A rubber bellows seals the opening through which a mower's cutter moves, and this ring clamps the bellows' upper lip to the chassis. The seat is flat, from the opening's radius of 61.5 mm out to 74.5 mm, with twelve pilot holes for 2.9 mm screws on a radius of 68 mm; the lip reaches out to 64 mm, is 1.2 mm thick and has a bead near its edge that is 2.4 mm high when free, while the folds begin at a radius of about 52 mm. A cup of 98 mm diameter moves up and down through the middle, and its arm comes down to 8 mm above the seat. Water may stand against the rubber from below; yearly need, 20,000.

What matters is an even squeeze on the bead, whoever drives the screws. So the ring rests on the seat itself, outside a radius of 64.5 mm, and a step holds the lip in a room 1.8 mm high. The 2.4 mm bead is pressed by 0.6 mm, a quarter of its height, and further tightening changes nothing.

PA6-GF30 suits this: it creeps little under the screws, and a flat ring with one step is a simple mould, parted at the step. The part over the lip is 2.5 mm thick, and the part under the screws 4.3 mm. With a screw head of 2.4 mm that makes 6.7 mm, below the arm's 8 mm.

The bore has a radius of 53 mm. It covers the lip almost to the folds, so that it can't lift, and clears the moving cup by 4 mm.

The model, in CadQuery:

```python
"""Bellows ring."""

from math import radians, tan
import cadquery as cq

WALL = 2.5
DRAFT = 1
CLEAR_3 = 3.4
WELL_R = 72
WELL_MOUTH = 61.5
WELL_SCREW_R = 68
WELL_SCREWS = 12
BELLOWS_R = (51, 60)
BEAD_ROOM = 1.8


def lean(height, draft=DRAFT):
    return abs(height) * tan(radians(draft))


inner, step, outer = BELLOWS_R[0] + 2, WELL_MOUTH + 3, WELL_R + 1.5
top = BEAD_ROOM + WALL

ring = (
    cq.Workplane("XZ")
    .polyline([
        (inner, BEAD_ROOM),
        (step, BEAD_ROOM),
        (step, 0),
        (outer, 0),
        (outer - 0.05, top),
        (inner + 0.05, top),
    ])
    .close()
    .revolve(360, (0, 0, 0), (0, 1, 0))
)

# screw holes, CLEAR_3 across at the bottom and wider toward the top
hole = cq.Solid.makeCone(CLEAR_3 / 2, CLEAR_3 / 2 + lean(top), top)
holes = (
    cq.Workplane("XY")
    .polarArray(WELL_SCREW_R, 0, 360, WELL_SCREWS)
    .eachpoint(lambda loc: hole.moved(loc))
)

result = ring.cut(holes)
```
